Design the planet gear for the slowest and most heavily loaded stage of a planetary gear motor. There are four in each motor, so 8,000 a year.

It meshes with a 24-tooth sun (profile shift +0.3) and a fixed 72-tooth ring (shift -0.3), both module 1, 20 degrees, at a centre distance of 24 mm. It turns on a 10 mm hardened pin over two needle cages, each 10 mm inside, 13 mm outside and 12.8 mm wide. The needles run directly in your part. Carrier walls stand 28.2 mm apart along the pin, and carrier posts stand 13.5 mm to either side of the pin's centre.

The pin takes 3.1 kN at rated torque and 4.7 kN at peak; each mesh carries half. Speed on the pin is 9 rpm, in both directions, packed in grease.

The sun and ring fix this gear at 24 teeth, and a shift of -0.3 balances the sun's +0.3 so that the 24 mm centres hold. The tips come to 25.4 mm, which clears the posts by 0.8 mm a side.

I use nearly all the room between the walls: 28 mm of face, with 0.1 mm free at each end. At peak the sun mesh carries 2,350 N, and 473 × √(2,350 / (27 × 24) × 2) = about 1,270 MPa. That calls for a hard flank, so the gear is 16MnCr5, turned, hobbed, carburised and ground. The hard bore also serves as the needles' outer track.

The bore is 13.03 mm, which leaves the needles a running clearance. Between bore and tooth roots there is 3.9 mm of steel. The bore's edges have 0.3 mm chamfers, and the tips 0.5 mm at both ends.

The model, in CadQuery:

```python
"""Fourth planet."""

from math import acos, atan2, cos, degrees, hypot, pi, radians, sin, tan
import cadquery as cq

NEEDLE_PLAY = 0.03  # on a planet's bore: the needles run with normal clearance, 0.02 to 0.045 to ISO 5753
EDGE = 0.3
LEAD_IN = 0.5
MODULE, PRESSURE_ANGLE, SHIFT, BACKLASH, ROOT_ROUND = 1, 20, 0.3, 0.04, 0.3
PLANET, WIDTH, CAGE_OUTSIDE = 24, 28, 13


def polar(r, angle):
    return r * cos(radians(angle)), r * sin(radians(angle))


def tip_d(teeth, shift):
    return MODULE * (teeth + 2 + 2 * shift)


def involute_angle(teeth, shift, r, thinner):
    """Half the angle that a tooth spans at radius r, in degrees."""
    pitch_r, alpha = MODULE * teeth / 2, radians(PRESSURE_ANGLE)
    roll = acos(min(pitch_r * cos(alpha) / r, 1))
    half = MODULE * (pi / 4 + shift * tan(alpha)) - thinner / 2
    return degrees(half / pitch_r + tan(alpha) - alpha - tan(roll) + roll)


def tooth_gaps(teeth, shift, width):
    """What the hob takes from a blank; a tooth stands on +x."""
    pitch_r, alpha, half_pitch = MODULE * teeth / 2, radians(PRESSURE_ANGLE), 180 / teeth
    depth = MODULE * (1.25 - shift) - ROOT_ROUND
    side = MODULE * (pi / 4 - shift * tan(alpha)) + BACKLASH / 2 - depth * tan(alpha) - ROOT_ROUND / cos(alpha)
    root = []
    for lean in map(radians, (0, 45, 90 - PRESSURE_ANGLE)):
        across, up = depth * tan(lean) + ROOT_ROUND * sin(lean), pitch_r - depth - ROOT_ROUND * cos(lean)
        root.append((hypot(across, up), degrees(atan2(across, up) - (depth * tan(lean) - side) / pitch_r)))
    start, end = root[-1][0], tip_d(teeth, shift) / 2 + 0.1
    radii = [start + (end - start) * (k / 5) ** 1.4 for k in range(1, 6)]
    flank = [root[-1]] + [(r, half_pitch - involute_angle(teeth, shift, r, BACKLASH)) for r in radii]
    gap = (
        cq.Workplane("XY")
        .moveTo(*polar(*root[0]))
        .threePointArc(polar(*root[1]), polar(*root[2]))
        .spline([polar(r, a) for r, a in flank[1:]], includeCurrent=True)
        .lineTo(end + 0.5, 0)
        .lineTo(*polar(flank[-1][0], -flank[-1][1]))
        .spline([polar(r, -a) for r, a in flank[-2::-1]], includeCurrent=True)
        .threePointArc(polar(root[1][0], -root[1][1]), polar(root[0][0], -root[0][1]))
        .close()
        .extrude(width)
        .val()
    )
    return cq.Workplane("XY").polarArray(0, half_pitch, 360, teeth).eachpoint(lambda loc: gap.moved(loc))


blank = (
    cq.Workplane("XY")
    .circle(tip_d(PLANET, -SHIFT) / 2)
    .circle((CAGE_OUTSIDE + NEEDLE_PLAY) / 2)
    .extrude(WIDTH)
    .edges("%CIRCLE")
    .edges(cq.selectors.RadiusNthSelector(-1))
    .chamfer(LEAD_IN)
    .edges("%CIRCLE")
    .edges(cq.selectors.RadiusNthSelector(0))
    .chamfer(EDGE)
)

result = blank.cut(tooth_gaps(PLANET, -SHIFT, WIDTH))
```
